- Sits between a lighter's flint and the spring that feeds it, so that the spring pushes on the flint's whole foot.
- Slides in a 2.6 mm bore and rises about 4 mm as the flint wears.
- Flint: 2.4 mm across, flat-ended.
- Spring: 2.3 mm across outside, 0.35 mm wire, so 1.6 mm inside; it pushes with 3 to 5 N.
- When the owner pulls out the spring to change the flint, this piece must come with it and not stay up the tube.
- Dry, with flint dust about.
- One per lighter, 200,000 a year.

Coming out with the spring is the condition that shapes this piece. A 1.7 mm pilot presses into the spring's 1.6 mm bore, and the end coils open by 0.1 mm and grip it. The pilot is 1.6 mm long, enough for several coils of 0.35 mm wire, and has a tapered lead so that it starts easily.

The head is 2.3 mm across, nearly the flint's full width, and leaves 0.3 mm in the tube for dust to pass. It is 1.5 mm thick.

Both diameters suit cold heading from C260 brass wire of the pilot's size. The head takes about 2.7 mm of that wire, or 1.6 diameters, which can be upset without buckling. There is no turning and hardly any scrap.

CAD program (CadQuery, mm):

```python
"""Spring tip."""

import cadquery as cq

LEAD_L, LEAD_R = 0.5, 0.25  # the pilot's tapered lead: its length, and its depth on the radius
TIP_D, TIP_L, PILOT_D, PILOT_L = 2.3, 1.5, 1.7, 1.6  # head and pilot; the spring's end coils grip the pilot

result = (
    cq.Workplane("XZ")
    .moveTo(0, -PILOT_L)
    .lineTo(PILOT_D / 2 - LEAD_R, -PILOT_L)
    .lineTo(PILOT_D / 2, -PILOT_L + LEAD_L)
    .lineTo(PILOT_D / 2, 0)
    .lineTo(TIP_D / 2, 0)
    .lineTo(TIP_D / 2, TIP_L)
    .lineTo(0, TIP_L)
    .close()
    .revolve(360, (0, 0, 0), (0, 1, 0))
)
```
